In a helicopter's swashplate, this ring turns with the rotor at 1,450 rpm and passes the tilt and lift of a standing outer ring to the blades.

All heights are from the swashplate's centre, on the mast's axis; up is plus.

1. Inside: the race of a spherical bearing, 30 mm across and 10 mm wide, centred at 0.
2. Outside: a ball bearing 35 x 47 x 7 mm, from −5 to 2. Its inner ring is 38.8 mm across at the face.
3. The outer ring's top lies at 3 and has a 44 mm opening.
4. Three ball links at height 8.5: ball centres 30 mm from the axis on two opposite sides, and 32 mm out midway between them. Each ball stands 5 mm off its seat on an M2.5 screw.
5. Load: up to 355 N along the mast, up or down, shared by the two opposite links.

Production is 24 a year.

Any error between the two bearings shows up as vibration at every turn, so both seats and the groove are turned in one chucking. The lugs are milled afterwards. 7075 keeps the ring light and strong enough for 178 N a link.

Both bearings are bonded, because 2.5 mm of wall between them is too thin for press fits. The race sits against a shoulder at the top of its bore. The ball bearing sits against a 38 mm shoulder, which touches only its inner ring. Below it a groove, 33.7 mm across, takes a snap ring, so that a downward pull does not rest on the bond alone.

Three lugs, 9 mm wide and 7 mm high, start at height 5, which is 2 mm above the standing ring. Their faces lie 25, 25 and 27 mm from the axis, to suit the balls' 5 mm stand-off, and have M2.5 threads 5.5 mm deep.

The model, in FreeCAD:

```python
"""Turning ring."""

import math
import FreeCAD as App
import Part
from FreeCAD import Vector

UP = Vector(0, 0, 1)
PITCH = {2: 0.4, 2.5: 0.45, 3: 0.5, 4: 0.7, 5: 0.8, 6: 1}  # ISO metric coarse
LEAD_IN = 0.3


def sin(degrees):
    return math.sin(math.radians(degrees))


def cos(degrees):
    return math.cos(math.radians(degrees))


def polar(r, angle):
    return r * cos(angle), r * sin(angle)


def spun(profile):
    """Revolves a closed profile of (diameter, z) about the z axis."""
    points = [Vector(d / 2, 0, z) for d, z in profile]
    face = Part.Face(Part.makePolygon(points + points[:1]))
    return face.revolve(Vector(0, 0, 0), UP, 360)


def tapped(at, way, m, depth):
    """A blind thread at its major diameter, with the tap drill's run-out and point below it."""
    core = m - PITCH[m]
    end = depth + 3 * PITCH[m]
    hole = spun([(0, 0), (m, 0), (m, depth), (core, depth), (core, end), (0, end + 0.3 * core)])
    hole.Placement = App.Placement(at, App.Rotation(UP, way))
    return hole


BEARINGS = {"6902": (15, 28, 7), "6802": (15, 24, 5), "6804": (20, 32, 7), "6800": (10, 19, 5), "688": (8, 16, 5), "686": (6, 13, 5), "626": (6, 19, 6),
            "6807": (35, 47, 7), "MR105": (5, 10, 4), "F686": (6, 13, 5)}
BOND_GAP = 0.03
BALL_STAND = 5
BALL_M = 2.5
TURNING_R = 30
FOLLOWER_R = 32
TURNING_BALL_Z = 8.5
RACE_D = 30
RACE_W = 10
RING_SEAT = (-5, 2)
LUG_W = 9
SNAP_GROOVE = 33.7
SNAP_WIDTH = 1.6
SNAP_LAND = 1.6

TURNING_LUG, TURNING_D, RACE_SEAT, RING_JOURNAL = 7, 38, RACE_D + BOND_GAP, BEARINGS["6807"][0] - BOND_GAP  # both bearings are bonded to it
LUG_FROM, LUG_TO = TURNING_BALL_Z - TURNING_LUG / 2, TURNING_BALL_Z + TURNING_LUG / 2
TURNING_FOOT = RING_SEAT[0] - SNAP_WIDTH - SNAP_LAND
TURNING_PROFILE = [(RACE_SEAT + 2 * LEAD_IN, TURNING_FOOT), (RING_JOURNAL - 2 * LEAD_IN, TURNING_FOOT), (RING_JOURNAL, TURNING_FOOT + LEAD_IN), (RING_JOURNAL, RING_SEAT[1]),
                   (TURNING_D, RING_SEAT[1]), (TURNING_D, LUG_FROM), (RACE_SEAT, RACE_W / 2), (RACE_SEAT, TURNING_FOOT + LEAD_IN)]


def star(d, reach):
    """The plate with the lugs, its inside corners with the radius that a cutter leaves."""
    plate = Part.makeCylinder(d / 2, TURNING_LUG, Vector(0, 0, LUG_FROM))
    lugs = [Part.makeBox(reach[angle], LUG_W, TURNING_LUG, Vector(0, -LUG_W / 2, LUG_FROM)).rotated(Vector(0, 0, 0), UP, angle)
            for angle in reach]
    plate = plate.multiFuse(lugs).removeSplitter()
    hollow = [e for e in plate.Edges
              if e.BoundBox.ZLength > TURNING_LUG / 2 and math.hypot(e.CenterOfMass.x, e.CenterOfMass.y) < d / 2 + 0.01]
    return plate.makeFillet(3.5, hollow)


faces = {0: FOLLOWER_R - BALL_STAND, **dict.fromkeys((90, 270), TURNING_R - BALL_STAND)}
plate = star(TURNING_D, faces).cut(Part.makeCylinder((RACE_D - 2) / 2, TURNING_LUG + 2, Vector(0, 0, LUG_FROM - 1)))
groove = spun([(SNAP_GROOVE, RING_SEAT[0]), (TURNING_D, RING_SEAT[0]),
               (TURNING_D, RING_SEAT[0] - SNAP_WIDTH), (SNAP_GROOVE, RING_SEAT[0] - SNAP_WIDTH)])
ring = spun(TURNING_PROFILE).cut(groove).fuse(plate).removeSplitter()
for angle, face in faces.items():
    ring = ring.cut(tapped(Vector(*polar(face, angle), TURNING_BALL_Z), Vector(*polar(-1, angle), 0), BALL_M, 5.5))

result = ring
Part.show(result)
```
